This frame is the face of a dark gel cabinet. x is from the centre line, z from the bench.
- Fits between walls at x = ±201.8, leaning 23° inward above z = 285, from z = 17.2 to the roof at 562.8 (561.6 left of x = -70). At the foot the walls bend inward with a 10 mm inside radius.
- A drawer passes: x = ±182, underside z = 33, glass at 117.5. Hands reach in above it.
- The door's foam seal covers x = 182 to 190 each side, leaning in with the walls above z = 285, and z = 27 to 35 and 371 to 379; it needs 4 mm of flat face.
- Tabs at x = ±100: floor 20 x 1.5 at z = 17.95, deck 20 x 1.2 at z = 400.4.
- Above the deck, a 132 mm filter wheel goes in.
- Snap-in units: 36 N catch, 22 x 6, at (196.5, 142); plunger switch, 20 x 8, at (196, 175); 7 mm cable bush at (-195.5, 48).
- The door turns at x = -206.5 and ends at x = 205. Shut, it presses the plunger 4.5 mm. UV must stop within 6 mm of edge travel.
- 250 yearly.

The seal needs a flat face, so the frame is a single sheet of 1.5 mm DC01 steel, laser cut and powder coated after welding. Cutting both openings from one sheet leaves no joints in the sealing face.

The lower opening runs from z = 31 to 375. It is 372 mm wide up to z = 281, then narrows with the walls to 293 mm at the top. That clears the drawer by 4 mm at each side and 2 mm below, and leaves 257 mm above the glass for hands. The upper opening is about 268 mm wide at its foot, enough for the wheel. The 29 mm bar between them holds the slots for the deck's tabs. The floor's tabs enter notches in the lower edge.

Catch and switch sit in the right jamb, outside the seal, so their cut-outs do not break its contact line. They are also far from the hinge. The plunger is free when the door's edge has moved 4.5 x 411.5 / 402.5 = 4.6 mm, inside the 6 mm allowed.

The part in build123d (millimetres):

```python
"""Front frame, drawn lying flat: y is the height above the bench, and z points out toward the door."""

from math import radians, tan
from build123d import *

sheet = 1.2
plate = 1.5
small_bush = 7
tab_slot = (20.2, 1.5)
tabs = (-100, 100)
half = 203
bottom = 16
shoulder = 285
roof = 564
lean = 23
foot_r = 10
floor = bottom + sheet + plate
jamb = 17
sill = 31
lintel = 375
jamb_x = 195.5
weld_lap, roof_lap_x = 14, -70
deck = 401
bay_sill = 404
magnet_at, magnet_hole = (196.5, 142), (22, 6)
switch_at = (196, 175)
switch_hole = (20, 8)
door_cable_at = (-jamb_x, 48)


def edge_x(height, width=half):
    """Half the width at a height."""
    return width - max(height - shoulder, 0) * tan(radians(lean))


def rounded(corners, inset=0):
    """A polygon of (x, y, corner radius)."""
    with BuildSketch() as shape:
        Polygon(*[c[:2] for c in corners], align=None)
        for x, y, *radius in corners:
            if any(radius):
                fillet(shape.vertices().sort_by_distance((x, y, 0))[0], radius[0])
        if inset:
            offset(amount=-inset, kind=Kind.INTERSECTION)
    return shape.sketch


def mirrored(corners, inset=0):
    """The same from its right half."""
    return rounded([*corners, *[(-x, *rest) for x, *rest in reversed(corners)]], inset)


def gable(low, high, low_r=0, high_r=0, inset=0, width=half, knee_r=3):
    """The cabinet's outline between two heights."""
    knee = [(width, shoulder, knee_r)] if low < shoulder < high else []
    return mirrored([(edge_x(low, width), low, low_r), *knee, (edge_x(high, width), high, high_r)], inset)


def opening(low, high, margin, radius=3):
    """An opening between two heights that leaves a margin at the sides."""
    r = margin + radius
    return gable(low - margin, high + margin, r, r, margin, knee_r=r)


def inside(low=bottom + sheet, play=0):
    """What fits between the side walls, and under the roof's lap."""
    under = lambda top: gable(low - sheet, top, foot_r + sheet, 2 * sheet, sheet + play, knee_r=2 * sheet)
    with BuildSketch() as shape:
        add(under(roof))
        cutout((roof_lap_x - weld_lap, roof), 2 * (weld_lap + play) + 1, weld_lap)
        add(under(roof - sheet))
    return shape.sketch


def holes(d, places, mode=Mode.SUBTRACT):
    with Locations(*places):
        Circle(d / 2, mode=mode)


def cutout(at, length, width, radius=0, rotation=0):
    with Locations(at):
        if radius:
            RectangleRounded(length, width, radius, rotation, mode=Mode.SUBTRACT)
        else:
            Rectangle(length, width, rotation, mode=Mode.SUBTRACT)


def tab_slots(level):
    for x in tabs:
        cutout((x, level), *tab_slot)


with BuildPart() as frame:
    with BuildSketch():
        add(inside())
        add([opening(sill, lintel, jamb), opening(bay_sill, roof - jamb, jamb)], mode=Mode.SUBTRACT)
        tab_slots(floor - plate / 2)
        tab_slots(deck - sheet / 2)
        holes(small_bush, [door_cable_at])
        cutout(switch_at, *switch_hole, rotation=90)
        cutout(magnet_at, *magnet_hole, rotation=90)
    extrude(amount=plate)

result = frame.part
```
